Design a smooth cover that holds the end of a safety cable on an ABS base plate. It stays closed for good, is seen every day and should give small fingers nothing to grip.

The base's face is z 0 and the centre of its oval recess is the origin.

- Recess: 19.3 mm along x, 30.3 mm along y, inside a rim 2.5 mm high. Towards −x the rim has a notch 5.4 mm wide for the cable.
- Cable: leaves towards −x with its axis at z 3. A 3 mm steel rope in a 4 mm jacket; the jacket is stripped from x −8.3 inwards.
- End stop: a copper tube crimped on the rope, starting at x −5.8. It is sawn 6 mm across and 8 long. Crimping brings it to about 5.4 across and up to 9 long.

The stop pulls towards −x with 200 N and must not wander when the cable is slack. It is laid in from the open side before the base goes on. Yearly number: 200,000.

ABS, injection-moulded, matches the base and can be welded to it; an energy director runs under the foot. The outside is a 19 × 30 mm oval, 9 mm high, with sides leaning in by 5°, a slight crown and a 2 mm rounded edge.

The walls are 2.2 mm, except towards the cable. There the room ends in a flat wall at x −5.8, which takes the stop's pull. Round the rope's slot a crimped stop bears on about 10 mm², so 200 N gives 20 MPa.

The slot is open at the foot. The cable can be laid in from there, and the mould needs no side core. It is 3.4 mm wide for the rope and steps to 4.4 mm outside, so the jacket runs about 1 mm into the cap and no bare rope shows.

Ribs box the stop in. The pocket is 9.8 mm long, sized on the longest crimped stop and not on the sawn tube, because a stop caught on the end rib would hold the cap off its weld.

CAD program (CadQuery, mm):

```python
"""Anchor cap."""

from math import radians, sin
import cadquery as cq

WALL = 2.2
RIB = 1.4
INNER_R = 0.5
CORE_DRAFT = 0.6
PLAY = 0.1
DIRECTOR_W, DIRECTOR_TIP, DIRECTOR_H = 0.5, 0.1, 0.3  # energy director of the ultrasonic weld
CAP_W, CAP_L, CAP_H, CAP_DRAFT, CAP_CROWN, CAP_EDGE = 19, 30, 9, 5, 110, 2
STOP_D, STOP_L, STOP_X, STOP_ROOM, JACKET_X = 6, 8, -5.8, 0.8, -8.3
STOP_GROWTH = 1  # how much the end stop lengthens as it is crimped
CABLE_D = 4
ROPE_D = 3
CABLE_Z = STOP_D / 2


def cap_loft(grow, end_grow, height):
    return (
        cq.Workplane("XY")
        .ellipse(CAP_W / 2 + grow, CAP_L / 2 + grow)
        .workplane(offset=height)
        .ellipse(CAP_W / 2 + end_grow, CAP_L / 2 + end_grow)
        .loft()
    )


def oval(grow, height, draft):
    """A drafted oval, grown from the foot of the anchor cap."""
    return cap_loft(grow, grow - height * sin(radians(draft)), height)


def energy_director(wall):
    """The ridge under the cap's foot, which starts the melt and sinks into the plate until the foot seats"""
    outer, inner = [
        cap_loft((side * DIRECTOR_W - wall) / 2, (side * DIRECTOR_TIP - wall) / 2, -DIRECTOR_H)
        for side in (1, -1)
    ]
    return outer.cut(inner)


def dome(inset):
    crown = (
        cq.Workplane("XY")
        .sphere(CAP_CROWN - inset)
        .rotate((0, 0, 0), (1, 0, 0), 90)
        .translate((0, 0, CAP_H - CAP_CROWN))
    )
    body = oval(-inset, CAP_H + 1, CAP_DRAFT).intersect(crown)
    return body.faces(">Z").edges().fillet(max(CAP_EDGE - inset, INNER_R))


def rope_slot():
    slot = cq.Workplane("XY")
    for x, d in ((STOP_X + RIB, ROPE_D), (JACKET_X + STOP_ROOM, CABLE_D)):  # the jacket runs into the cap
        width = d + 4 * PLAY
        slot = slot.union(
            cq.Workplane("YZ", origin=(x, 0, 0))
            .slot2D(2 * CABLE_Z + width, width, 90)
            .extrude(-CAP_W / 2)
        )
    return slot


# a flat wall takes the end stop's pull, and ribs hold it there
rib_plane = cq.Workplane("XY", origin=(STOP_X + STOP_GROWTH + STOP_ROOM, 0, 0))
rib_outline = (
    cq.Sketch()
    .rect(2 * (STOP_L + RIB), STOP_D + STOP_ROOM + 2 * RIB)
    .vertices()
    .fillet(RIB)
    .reset()
)
ribs = (
    rib_plane.placeSketch(rib_outline)
    .extrude(CAP_H, taper=-CORE_DRAFT)
    .cut(
        cq.Workplane("XY", origin=(STOP_X + STOP_GROWTH + STOP_ROOM, 0, 0))
        .rect(2 * STOP_L, STOP_D + STOP_ROOM)
        .extrude(CAP_H, taper=CORE_DRAFT)
    )
)
room = (
    dome(WALL)
    .intersect(cq.Workplane("YZ", origin=(STOP_X, 0, 0)).rect(CAP_L, 2 * CAP_H).extrude(CAP_W))
    .cut(ribs)
)
cap = dome(0).union(energy_director(WALL)).cut(room).cut(rope_slot())

result = cap
```
